A driverless cart carrier has a lifting deck over a steel channel. This part closes the channel's tail end and carries the tail contact edge. Datum: centreline x = 0, floor z = 0, in mm.

- Channel end: two walls 5 thick, outer faces 168 apart, z 30 to 106. The channel has no floor here.
- Contact edge: two steel lugs, 24 wide and 16 high, at x ±68, z 42, tapped right through M6. Its lead passes at x 0, z 42, in a grommet for an 8 hole.
- Moving deck, which rises 50: a sensor barrel of 18 through this part at z 86, its nut of 24 across flats right at this part's tail face, one lug from x 23 to 47 on each side, lowest point z 92, and a frame above, lowest point z 108.
- With the deck up, skirt notches 30 wide at x ±68 open from z 70 to 105. They must be covered. The skirt's notch for the edge's lead, 14 wide at x 0, opens from z 70 to 101.
- Push on the edge: 920 N.
- Dry indoor use; 120 a year.

The part ties two free wall ends together, so it is one flat plate across both: 6 mm S235, laser-cut and welded on. Its outline is 168 wide and starts at z 20.

The top edge has two levels. Between x ±52 it stops at z 88, 4 mm below the deck's lugs. Outside that, two ears rise to 106 and cover the skirt's notches when the deck is up. A slot 32 wide, open at the top and down to z 68, lets the sensor rise out. With the lead at x 0, the skirt's 14 mm notch for it lies in front of this slot when the deck is up, and a finger can reach through both and be sheared as the deck sinks. The sensor needs the slot, and a narrower notch there would not do: the plate lies 7 mm behind the skirt's outer face, and through a notch of 6 a fingertip reaches 10 (ISO 13857). So this plate takes the lead beside the slot, at x −24, z 36.

Two neighbours must follow before any of the three parts is made: until then the edge's lead at x 0 finds no hole in this plate, and the skirt's notch there still lets a finger into the slot. The edge's designer is asked to bring the lead of 3 out of the rail at x −24, z 36. The skirt's designer is asked to leave out the notch at x 0 and cut one at x −24, 6 wide, its mouth flared to 12 so that it finds the lead as the deck sinks. With the deck up that notch ends at z 91. The plate behind it is solid to z 88, which leaves a gap 3 high, too low for a finger.

The plate has three 8 mm holes. The one at x −24, z 36 takes the lead's grommet. The other two, at z 42, sit behind the lugs, so their M6 threads stay open at the back.

From a push at the middle of the edge each lug takes 460 N, 13.5 mm from the middle of its wall: 6.2 N m. On a strip 30 wide, less the hole, that is 47 N/mm². At the end of the edge, which is 200 long, the same push puts 920 × 168 / 136 = 1,136 N on the near lug: at most 15.3 N m and 116 N/mm², half of S235's yield of 235.

CAD program (FreeCAD, mm):

```python
"""Tail plate. Shuts the channel (the spine) and carries the tail edge. Its ears cover the end skirt's notches for the edge's lugs when the deck is up.
Drawn flat: y is the height above the floor, and the thickness runs along z, from the tail face toward the channel."""

import math
import FreeCAD as App
import Part
from FreeCAD import Vector

CLEAR = 20  # floor clearance
TAIL_EDGE_H = 44
TAIL_EDGE_Z = CLEAR + TAIL_EDGE_H / 2
EDGE_LUG_X = 68
TAIL_LEAD_HOLE = 8
TAIL_LEAD_AT = (-24, 36)  # beside the sensor's slot: the plate is solid behind the skirt's notch for the lead
TAIL_SENSOR_Z = 86
LUG_W = 24
TAIL_EDGE_SCREWS = [(s * EDGE_LUG_X, TAIL_EDGE_Z) for s in (-1, 1)]
SPINE_T = 5
SPINE_R = 5
SPINE_X = 84
SPINE_TOP = 106
TAIL_PLATE_T = 6
TAIL_PLATE_TOP = 88


def outline(*corners):
    """A face through corners (x, y) or (x, y, radius)."""
    points, marks = [Vector(c[0], c[1], 0) for c in corners], []
    for k, corner in enumerate(corners):
        here, radius = points[k], corner[2] if len(corner) > 2 else 0
        a, b = (points[k - 1] - here).normalize(), (points[(k + 1) % len(points)] - here).normalize()
        half = math.acos(max(-1, a.dot(b))) / 2
        reach = radius / math.tan(half)
        marks.append((here + a * reach, here + (a + b).normalize() * (radius * (1 / math.sin(half) - 1)), here + b * reach) if radius else (here, here))
    edges = []
    for k, m in enumerate(marks):
        edges.append(Part.LineSegment(marks[k - 1][-1], m[0]).toShape())
        if len(m) == 3:
            edges.append(Part.Arc(*m).toShape())
    return Part.Face(Part.Wire(edges))


def mirrored(*corners):
    """The corners of a right half, followed by those of the left."""
    return [*corners, *[(-c[0], *c[1:]) for c in reversed(corners)]]


ear = EDGE_LUG_X - LUG_W / 2 - 4
up = Vector(0, 0, TAIL_PLATE_T)
plate = outline(*mirrored((SPINE_X, CLEAR, SPINE_R + SPINE_T), (SPINE_X, SPINE_TOP, 2), (ear, SPINE_TOP, 2), (ear, TAIL_PLATE_TOP, 3))).extrude(up)
slot = outline(*mirrored((16, TAIL_SENSOR_Z - 18, 6), (16, TAIL_PLATE_TOP + 10))).extrude(up)
plate = plate.cut(slot)  # the tail sensor rises out of it
for x, y in [TAIL_LEAD_AT, *TAIL_EDGE_SCREWS]:
    plate = plate.cut(Part.makeCylinder(TAIL_LEAD_HOLE / 2, TAIL_PLATE_T, Vector(x, y, 0)))  # for the grommet of the edge's lead, and behind its lugs

result = plate
Part.show(result)
```
